- Barrel of a hand soap pump. It drops into a fixed column and must lift out again. Datum: the column's top face, 20.3 to 22.8 mm across; depths down.
- Column bore: 19.5 mm, narrowing 0.5 degrees a side. A 17 x 1.5 O-ring gives the holding friction.
- Piston: two soft lips, 14.8 mm free, sweeping depths 6.5 to 30.5 in oil.
- A 14.2 mm flanged guide stands on the floor at 44.5. Under it a 5 mm ball shuts the inlet, its centre at 45.5.
- Below: a silicone hose, 5 mm bore, pushed on by hand.
- On top: a cap whose roof sits 6.5 above the datum. Its skirt is 18.5 mm inside, with three lugs reaching in to 17.7 mm and catching 3.3 above the datum. Its 12.4 mm bush hangs inside to depth 6.
- 150 N down on the floor. Washing-up liquid.
- 200,000 a year.

PP stands up to detergent and moulds cheaply. The outside has a flange, a bead, a groove and barbs, so I lay the part in the mould's parting and the two halves form all of them. The cores for the bore and for the inlet draw out at opposite ends, each on a slide. The parting line crosses the O-ring groove, which is acceptable because the ring only grips.

The bore is 14.6 mm and parallel from depth 6 to 31, so the lips press evenly all the way. Below that it tapers to let the polished core go, and it ends in a 60 degree cone for the ball. Above, it opens to 15.5 mm to lead the lips in.

The wall is 1.3 mm. Leaning on the pump hangs 150 N from the flange; behind the groove about 1.06 mm is left, 53 mm², so 3 MPa. The hose tail has three 6.4 mm barbs on a 5.4 mm stem. The rim's 0.4 mm bead is ramped underneath to match the cap's lugs.

The part in FreeCAD (millimetres):

```python
"""Cylinder. The pump's barrel, which drops into the column; its origin is the underside of the flange."""

import FreeCAD as App
import Part
from FreeCAD import Vector
from math import radians, sin, tan

DRAFT = 0.5
PLAY = 0.2  # running and slip fits, on the diameter
EDGE = 0.4  # lead-in chamfers
COLUMN_H = 58
COLUMN_BORE = 19.5
BORE, BORE_L, BARREL_WALL, BARREL_L, LIP_D, LIP_T = 14.6, 25, 1.3, 44.5, 22.6, 1.5
MOUTH_D, RIM_D, RIM_H, BEAD, BEAD_DOWN = 15.5, 17.6, 6.5, 0.4, 2.8
RING_BORE = 17
GROOVE_W = 2
GROOVE_DOWN = 3
BUSH_L = 14
THROAT_D = 3
SEAT_ANGLE = 30  # half the cone of each ball seat
INLET_BALL = 5
INLET_SUNK = 1
NIPPLE_D, NIPPLE_L, BARB_D, BARB_L, BARB_LAND, BARB_TIP = 5.4, 15, 6.4, 4, 0.3, 4.8  # for a hose of 5 bore


def lean(length, angle=DRAFT):
    """How far a drafted wall moves over this length."""
    return length * tan(radians(angle))


def seat_height(ball, d):
    """Height over a seated ball's centre at which its cone is d across."""
    return d / 2 / tan(radians(SEAT_ANGLE)) - ball / 2 / sin(radians(SEAT_ANGLE))


STOP_Z = COLUMN_H + RIM_H + LIP_T - BUSH_L  # underside of the cylinder cap's bush, the upper stop
FLOOR_Z = COLUMN_H - BARREL_L
FLOOR_R = BORE / 2 - lean(STOP_Z - BORE_L - FLOOR_Z)
INLET_Z = FLOOR_Z - INLET_SUNK
NIPPLE_Z = INLET_Z - INLET_BALL


def barbs(tip, way, count):
    """Outline of a hose tail's barbs, from its tip up (1) or down (-1)."""
    points = [(BARB_TIP / 2, tip)]
    for barb in range(1, count + 1):
        back = tip + way * barb * BARB_L
        points += [(BARB_D / 2, back - way * BARB_LAND), (BARB_D / 2, back), (NIPPLE_D / 2, back)]
    return points


bore, rim, land, throat = BORE / 2, RIM_D / 2, (COLUMN_BORE - PLAY) / 2 - lean(2 * GROOVE_DOWN), THROAT_D / 2
step, nipple, bead = STOP_Z - COLUMN_H, NIPPLE_Z - COLUMN_H, RIM_H - BEAD_DOWN
end, cone = nipple - NIPPLE_L, (INLET_SUNK + INLET_BALL) * tan(radians(SEAT_ANGLE))
outline = [
    # Flange, and the rim with the bead for the cap
    (LIP_D / 2, 0), (LIP_D / 2, LIP_T - EDGE), (rim, LIP_T), (rim, bead - BEAD), (rim + BEAD, bead),
    (rim + BEAD, RIM_H - 3 * BEAD), (rim, RIM_H),
    # Lead-in, the bore (parallel where the piston runs), ball seat and inlet
    (MOUTH_D / 2, RIM_H), (bore, step), (bore, step - BORE_L), (FLOOR_R, -BARREL_L), (cone, -BARREL_L),
    (throat, INLET_Z - COLUMN_H + seat_height(INLET_BALL, THROAT_D)), (throat + lean(NIPPLE_L + INLET_BALL), end),
    # Hose tail, barrel, and the land that slips into the column
    *barbs(end, 1, 3), (NIPPLE_D / 2, nipple + 1), (cone + 0.5, -BARREL_L - LIP_T - 1),
    (FLOOR_R + BARREL_WALL, -BARREL_L - LIP_T + EDGE), (bore + BARREL_WALL, step), (land, step + 1),
    # Ring groove in the land
    (land, -GROOVE_DOWN - GROOVE_W / 2), (RING_BORE / 2, -GROOVE_DOWN - GROOVE_W / 2),
    (RING_BORE / 2, -GROOVE_DOWN + GROOVE_W / 2), (land, -GROOVE_DOWN + GROOVE_W / 2), (land, 0),
]
profile = Part.Face(Part.makePolygon([Vector(r, 0, z) for r, z in outline + outline[:1]]))
cylinder = profile.revolve(Vector(0, 0, 0), Vector(0, 0, 1), 360)

result = cylinder
Part.show(result)
```
